Two lift rams push up the inner mast of a driverless forklift, each with 22 kN at most, and each needs a lug to push on, 300 a year. For the right one, with x from the centre line and y from the rails' middle: the 35 mm ram stands at (330, -105) and is held by an M16 screw from above; the inner rail offers its front face at y = -65, x = 206 to 288. On its way up the lug passes a fixed rail at y = -65 beyond x = 305, and fixed plates at x = 367 and y = -164. A chain pulley beside it reaches x = 229, and a 16 mm post with welds stands on the lug at x = 239 to 255, from the rail forward to y = -118.

The ram stands outboard and ahead of the rail that it lifts, so the lug is a short cantilever. I make it from 40 mm S355 plate. Where it meets the rail it is 55 mm wide, and the ram stands 40 mm ahead of that section and 70 mm to its side. With 22 kN that makes 0.9 kN·m of bending and 1.5 kN·m of twist, together about 150 MPa.

The outline threads between the neighbours. The outer end stops at x = 358, 9 mm from the fixed side plate, and its rear edge at y = -75 passes 10 mm ahead of the fixed rail. On the inside it stops at x = 233, 4 mm from the pulley. That still leaves 6 mm beside the post, and 12 mm or more ahead of it, for fillet welds.

A 17.5 mm hole takes the M16 screw, which only has to hold the ram, since the thrust presses it against the plate. Plasma cuts 40 mm plate fast enough, and the hole is drilled in a jig. The piece is flat, so turned over it serves the left side.

CAD program (CadQuery, mm):

```python
"""Rod ear."""

import cadquery as cq

CLEAR = {3: 3.4, 4: 4.5, 5: 5.5, 6: 6.6, 8: 9, 10: 11, 12: 13.5, 16: 17.5}  # ISO 273, medium
RAIL_DEPTH = 130
INNER_X = 247
INNER_FLANGE = 41
RAIL_Y = RAIL_DEPTH / 2
EAR_T = 40
BAR_POST_T = 16
BAR_POST_Y = (-118, 58)
TOP_BAR_HALF = INNER_X - BAR_POST_T / 2
CYLINDER_X = 330
CYLINDER_Y = -105

tip, root, front = INNER_X + INNER_FLANGE, TOP_BAR_HALF - 6, CYLINDER_Y - 30
ear = (
    cq.Workplane("XY")
    .polyline([
        (root, -RAIL_Y),
        (root, BAR_POST_Y[0] - 7),
        (root + 12, front),
        (CYLINDER_X + 28, front),
        (CYLINDER_X + 28, CYLINDER_Y + 30),
        (tip + 10, CYLINDER_Y + 30),
        (tip, -RAIL_Y),
    ])
    .close()
    .extrude(EAR_T)
)
ear = (
    ear.edges("|Z")
    .edges(cq.selectors.NearestToPointSelector((root, BAR_POST_Y[0] - 7, EAR_T / 2)))
    .fillet(4)
)
ear = (
    ear.edges("|Z")
    .edges(cq.selectors.NearestToPointSelector((root + 12, front, EAR_T / 2)))
    .fillet(10)
)
ear = ear.edges("|Z and >X").fillet(28)
ear = (
    ear.faces(">Z")
    .workplane(origin=(CYLINDER_X, CYLINDER_Y, EAR_T))
    .hole(CLEAR[16])
)

result = ear
```
